- Service hatch over the electronics in the white plastic tail of a small vehicle.
- Datum: centre of the opening, which is 600 wide and 440 high.
- The tail bulges outward: about 2500 mm radius across, 6000 upright.
- Eight M6 threaded inserts: 322 left and right at 120 above and below; 170 left and right at 242 above and below. Their heads stand 1.5 mm proud. The screws have nylon washers, 12 mm across.
- A 2.4 mm foam seal runs round the opening.
- Lamps, fans and switches begin 348 mm to the sides, 259 above and 261 below.
- It should be glossy black, and may run 30 °C hotter than the tail.
- Rain; opened for service; 120 a year.

Over this width the tail bulges by about 22 mm, and it curves upright as well, so a flat sheet won't lie on the seal. I thermoform 3 mm black acrylic to the tail's own shape; one simple tool suits 120 a year, and the sheet is glossy without paint.

The panel is 668 x 508, trimmed after forming. It laps the opening by 34 mm all round, enough to cover the seal and the inserts, and stays clear of lamps and fans.

It sits 1.6 mm off the tail, on the inserts' heads. They set the squeeze of the foam, so tight screws can't crush it. They can still crack the acrylic: at its usual 10 N m an M6 screw presses with about 8 kN. So the screws are tightened to only 1 N m on their nylon washers, which also lets the sheet slide as it grows.

Black acrylic grows in the sun: at the corner screws, 344 mm out, 30 °C moves it 0.7 mm. Holes of 7.5 mm would give an M6 screw 0.75 each way. That would leave less than 0.05 for misplaced holes and inserts, where trimmed plastic needs about 0.5. So the holes are 8.5 mm, for 1.25 each way. The 12 mm washers still cover them.

The part in FreeCAD (millimetres):

```python
"""Rear panel. The hatch over the computer; it is screwed down onto the heads of rivet nuts.
The origin is the vehicle's, on the floor midway between the axles, with y to the rear and z up. The centre of the opening is at x = 0, y = 944, z = 955, where the tail leans forward by 5 degrees."""

from math import cos, degrees, sin, sqrt
import FreeCAD as App
import Part
from FreeCAD import Vector

WALL = 3
TAIL = (965, 450, 6000, 2500)
REAR_WINDOW, REAR_WINDOW_Z, REAR_PANEL_LAP, HATCH_GAP = (600, 440, 60), 955, 34, 1.6  # the service hatch
HATCH_SCREWS = ((322, 120), (170, 242))
X = Vector(1, 0, 0)
BOTH = (-1, 1)


def block(xs, ys, zs):
    return Part.makeBox(*(max(v) - min(v) for v in (xs, ys, zs)), Vector(min(xs), min(ys), min(zs)))


def on_skin(x, z):
    """Where a line from the rear meets the tail's skin, and the direction out of it."""
    apex, apex_z, upright_r, across_r = TAIL
    ring_r = upright_r - across_r
    reach = ring_r + sqrt(across_r ** 2 - x ** 2)
    rise = z - apex_z
    run = sqrt(reach ** 2 - rise ** 2)
    point = Vector(x, apex - upright_r + run, z)
    centre = Vector(0, apex - upright_r + ring_r * run / reach, apex_z + ring_r * rise / reach)
    return point, (point - centre).normalize()


def end_body(end, inset):
    """Tail as a solid, so far inside its outermost layer."""
    apex, apex_z, upright_r, across_r = end
    centre, spread = Vector(0, apex - upright_r, apex_z), 560 / across_r
    points = []
    for k in range(-8, 9):
        a = spread * k / 8
        points.append(Vector((across_r - inset) * sin(a), apex - (across_r - (across_r - inset) * cos(a)), apex_z))
    bow = Part.BSplineCurve()
    bow.interpolate(points)
    first, last = points[0], points[-1]
    back = Part.makePolygon([last, Vector(last.x, apex - 900, apex_z), Vector(first.x, apex - 900, apex_z), first])
    plan = Part.Wire([bow.toShape()] + back.Edges)
    return Part.makeLoft([plan.rotated(centre, X, degrees((z - apex_z) / upright_r)) for z in range(0, 1900, 200)], True)


width, height = (size / 2 + REAR_PANEL_LAP for size in REAR_WINDOW[:2])
panel = block((-width, width), (800, 1000), (REAR_WINDOW_Z - height, REAR_WINDOW_Z + height))
panel = panel.common(end_body(TAIL, -HATCH_GAP - WALL))
panel = panel.cut(end_body(TAIL, -HATCH_GAP))

# 1.25 each way round an M6 screw: 0.7 for growth in the sun, 0.5 for misplaced holes and inserts
holes = []
for x, z in HATCH_SCREWS:
    for up in BOTH:
        for side in BOTH:
            point, normal = on_skin(side * x, REAR_WINDOW_Z + up * z)
            holes.append(Part.makeCylinder(8.5 / 2, 24, point - normal * 16, normal))
panel = panel.cut(holes)

result = panel
Part.show(result)
```
